A 4.7 kg benchtop centrifuge needs a chassis, 3,000 a year, that carries everything heavy and is earthed; the tray leaves 218 mm across, y -102.5 to 146.5, plus an open notch behind for the bracket. In mm from the motor's axis (x right, y forward), M4 joins are: motor mounts, radius 39 at 60/180/300°; bowl posts, radius 38 at 0/120/240°; feet (±70,-80), (±66,82); tray (-45,-62), (78,-25), (0,134); earth (-28,-72); lid lock, pulling up 1.1 kN, (47.7,73.2), (40.2,79). M3 joins are: mains supply, 44.5×69.9 about (-78,0); drive board, 68×60 about (-12,93); bracket (±28.5,-103), heads flush below, as the tray's rear wall passes 0.3 mm under the plate there, and (±28.5,-116); solenoid (77.2,42.1), (93,29.8); resistor (77.3,-10.2), (98.7,-49.9); cut-out (66,-17), (66,-41); fuse (44,-80), its peg (52,-80); 14 mm screw wells pass at (±68,-55), (±60,104), a 4 mm lifter at (54.5,69.7), a hook's tail sweeping 12.5 mm at (59,56); floor air must reach motor and drive board, not the supply, and six cable bundles need tying.

Everything heavy can stand on one level, so a flat plate of S235, laser-cut and zinc-plated, does the job without a tool. At 4.76 mm thick it gives an M4 screw 1.2 diameters of thread, so mounts, posts and feet need no nuts. The screws' holes are narrower than the plate is thick, so they are drilled after the laser.

A 56 mm hole under the motor and a 40 × 50 mm window under the drive board let the cooling air through. The hole still leaves 38 - 2 - 28 = 8 mm of steel to the nearest thread. Under the mains supply the plate stays closed and separates it from the floor's air slots.

Pairs of 5 mm holes, 10 mm apart, leave 5 mm bridges for cable ties. A tongue 65.6 mm wide reaches back under the bracket. A hand can touch it in the notch, so the plate's lower edge is chamfered 0.4 mm.

CAD program (CadQuery, mm):

```python
"""Base plate."""

import cadquery as cq
from math import cos, radians, sin, sqrt

CLEAR, SUNK_D = {2: 2.4, 3: 3.4, 4: 4.5}, 6.8  # clearance holes, and the countersink for ISO 10642 M3
BODY_PLAN = (118.5, -15, 340, 156, -112, 28)
WELLS = [(-68, -55), (68, -55), (-60, 104), (60, 104)]
FEET = [(-70, -80), (70, -80), (-66, 82), (66, 82)]
TRAY_SCREWS = [(-45, -62), (78, -25), (0, 134)]
FACE_Y = -122
BRACKET_W = 64.6
BRACKET_SCREWS, SUNK_SCREWS = [(-28.5, -116), (28.5, -116)], [(-28.5, -103), (28.5, -103)]
PLATE_T = 4.76
PLATE_INSET = 10
PLATE_BREAK = 0.4
MOUNT_R = 39
POST_R = 38
SUPPLY_AT = (-78, 0)
SUPPLY_HOLES = (44.5, 69.9)
DRIVE_AT = (-12, 93)
DRIVE_HOLES = (68, 60)
FUSE_AT = (44, -80)
FUSE_PEG = 8
EARTH_AT = (-28, -72)
BRAKE_AT = (88, -30)
BRAKE_HOLES = [(-10.7, 19.85), (10.7, -19.85)]
CUTOUT_AT = (66, -29)
CUTOUT_HOLES = 24
TIES = {"mains": (-50, -76, 160), "supply": (-70, 66, 70), "motor": (-42, 42, 70), "hall": (33, 46, 100), "brake": (52, 27, -45), "lock": (76, 72, 140)}  # x, y and the wires' heading
TIE_HOLE, TIE_PITCH = 5, 10  # a cable tie passes round the bridge between two holes
LOCK = cq.Location((0, 0, 0), (0, 0, 1), -38)
HOOK_T = 3.42
HOOK_Y = 79
SOLENOID_HOLES = 20
PLUNGER_EYE = 31.3
STROKE = 3.6
LINK_X = 10
LINK_Y = HOOK_Y + HOOK_T / 2
SOLENOID_X = LINK_X + STROKE + PLUNGER_EYE
LIFTER_Y = 88.5
FRAME_SCREWS = [(-7.5, 87), (-17, 87)]


def polar(radius, start, count=3):
    return [(radius * cos(radians(a)), radius * sin(radians(a))) for a in range(start, start + 360, 360 // count)]


def corners(centre, size):
    return [(centre[0] + i * size[0] / 2, centre[1] + j * size[1] / 2) for i in (-1, 1) for j in (-1, 1)]


def at(place, *point):
    """A point of a placed piece, in the product's frame."""
    return (place * cq.Location(cq.Vector(*point))).toTuple()[0]


def plan(half, waist, side_r, nose, rear, corner, inset, thickness):
    """The housing's kind of outline: a flat rear, two side arcs and a round nose, all tangent."""
    centre, length = half - side_r, nose - waist
    nose_r = (side_r**2 - centre**2 - length**2) / (2 * (side_r - length))
    meet = cq.Vector(centre, waist) + cq.Vector(-centre, length - nose_r).normalized() * (side_r - inset)
    heel = centre + sqrt((side_r - inset) ** 2 - (rear + inset - waist) ** 2)
    return (
        cq.Workplane("XY")
        .moveTo(-heel, rear + inset)
        .lineTo(heel, rear + inset)
        .threePointArc((half - inset, waist), (meet.x, meet.y))
        .threePointArc((0, nose - inset), (-meet.x, meet.y))
        .threePointArc((inset - half, waist), (-heel, rear + inset))
        .close()
        .extrude(thickness)
        .edges("|Z")
        .edges("<Y")
        .fillet(corner - inset)
    )


MOUNTS = polar(MOUNT_R, 60)
POSTS = polar(POST_R, 0)
SPACERS = corners(SUPPLY_AT, SUPPLY_HOLES) + corners(DRIVE_AT, DRIVE_HOLES)
SOLENOID_SCREWS = [at(LOCK, SOLENOID_X + side * SOLENOID_HOLES / 2, LINK_Y)[:2] for side in (-1, 1)]
LOCK_SCREWS = [at(LOCK, *point)[:2] for point in FRAME_SCREWS]
BRAKE_SCREWS = [(BRAKE_AT[0] + x, BRAKE_AT[1] + y) for x, y in BRAKE_HOLES]
CUTOUT_SCREWS = [(CUTOUT_AT[0], CUTOUT_AT[1] + side * CUTOUT_HOLES / 2) for side in (-1, 1)]
PLATE_TAPS = {3: SPACERS + BRAKE_SCREWS + CUTOUT_SCREWS, 4: FEET + TRAY_SCREWS + MOUNTS + POSTS + [EARTH_AT]}
PLATE_HOLES = {CLEAR[3]: BRACKET_SCREWS + SOLENOID_SCREWS + [FUSE_AT, (FUSE_AT[0] + FUSE_PEG, FUSE_AT[1])], CLEAR[4]: LOCK_SCREWS}
TIE_POINTS = [
    at(cq.Location((x, y, 0), (0, 0, 1), heading), 0, side * TIE_PITCH / 2)[:2]
    for x, y, heading in TIES.values()
    for side in (-1, 1)
]


def rounded(workplane, width, height, radius):
    return workplane.rect(width, height).extrude(PLATE_T).edges("|Z").fillet(radius)


# the tongue under the rear bracket
tongue = rounded(cq.Workplane("XY").center(0, FACE_Y + 15), BRACKET_W + 1, 30, 1)

plate = (
    plan(*BODY_PLAN, PLATE_INSET, PLATE_T)
    .union(tongue)
    .faces("<Z")
    .edges()
    .chamfer(PLATE_BREAK)  # a hand meets this edge at the tongue
)

top = cq.Workplane("XY", origin=(0, 0, PLATE_T))
plate = plate.copyWorkplane(top).pushPoints(WELLS).hole(15)
plate = plate.copyWorkplane(top).pushPoints([(0, 0)]).hole(56)  # air passes here, through the window and round the edge; under the mains supply the plate is closed
plate = plate.cut(rounded(cq.Workplane("XY").center(DRIVE_AT[0], DRIVE_AT[1] - 3), 40, 50, 6))
plate = plate.copyWorkplane(top).pushPoints(TIE_POINTS).hole(TIE_HOLE)
plate = plate.cut(rounded(cq.Workplane(cq.Plane(LOCK)).center(LINK_X + 3.5, LINK_Y), 18, 5, 1.5))
plate = plate.copyWorkplane(top).pushPoints([at(LOCK, 0, LIFTER_Y)[:2]]).hole(6.4)

for d, places in (PLATE_TAPS | PLATE_HOLES).items():
    plate = plate.copyWorkplane(top).pushPoints(places).hole(d)

# the underside, seen from below: y is reversed
underside = cq.Workplane(cq.Plane(origin=(0, 0, 0), xDir=(1, 0, 0), normal=(0, 0, -1)))
plate = (
    plate.copyWorkplane(underside)
    .pushPoints([(x, -y) for x, y in SUNK_SCREWS])
    .cskHole(CLEAR[3], SUNK_D, 90)
)

result = plate
```
